Small plastic rollers keep a floor-cleaning robot from tipping, carry its squeegee and guide it along walls. Each needs an axle, and the same piece also serves as the stop pin of the squeegee's swing.

Measured from the plate it stands on:
- An M6 bolt runs through it; in a fork, the second plate is 36.4 mm away.
- The roller is 22 mm wide with a 10.2 mm bore, and its near face runs at 14.2 mm.
- As a stop pin it stands in a slot 18.6 mm wide, in a 3 mm plate that lies from 11 to 14 mm.
- Loads: 840 N at the roller's middle, held at both ends; or 1.9 kN sideways from the slot, held at the foot only.
- Constantly wet, never greased.
- 1,800 a year.

One turned piece can be spacer, axle and stop at once. I use 303 stainless: it lives in water without grease, and it cuts freely, which matters at 1,800 a year.

A collar 18 mm in diameter and 14 mm long sets the roller's place and fills the stop slot with 0.6 mm of play. From there a 9.94 mm journal runs on to 36.4 mm overall, so the bolt clamps the sleeve and never the roller, which keeps 0.4 mm of end float.

As a fork axle the journal sees 840 × 25.2 × 11.2/36.4 = 6.5 N m, or 80 MPa with the 6.2 mm bore taken out. As a stop, 1.9 kN at 12.5 mm puts about 42 MPa in the collar. Both are well below the yield point. The outer edges are broken so that rollers slide on without being scored.

The model, in CadQuery:

```python
"""Roller sleeve."""

import cadquery as cq

ROLLER_W = 22
ROLLER_COLLAR = 14
ROLLER_SPAN = ROLLER_COLLAR + ROLLER_W + 0.4


def sleeve(collar, journal):
    """A pin of 10 that an M6 screw clamps to a plate"""
    return (
        cq.Workplane("XZ")
        .polyline([
            (3.1, 0),
            (8.7, 0),
            (9, 0.3),
            (9, collar - 0.3),
            (8.7, collar),
            (4.97, collar),
            (4.97, collar + journal - 0.4),
            (4.57, collar + journal),
            (3.1, collar + journal),
        ])
        .close()
        .revolve(360, (0, 0, 0), (0, 1, 0))
    )


result = sleeve(ROLLER_COLLAR, ROLLER_SPAN - ROLLER_COLLAR)
```
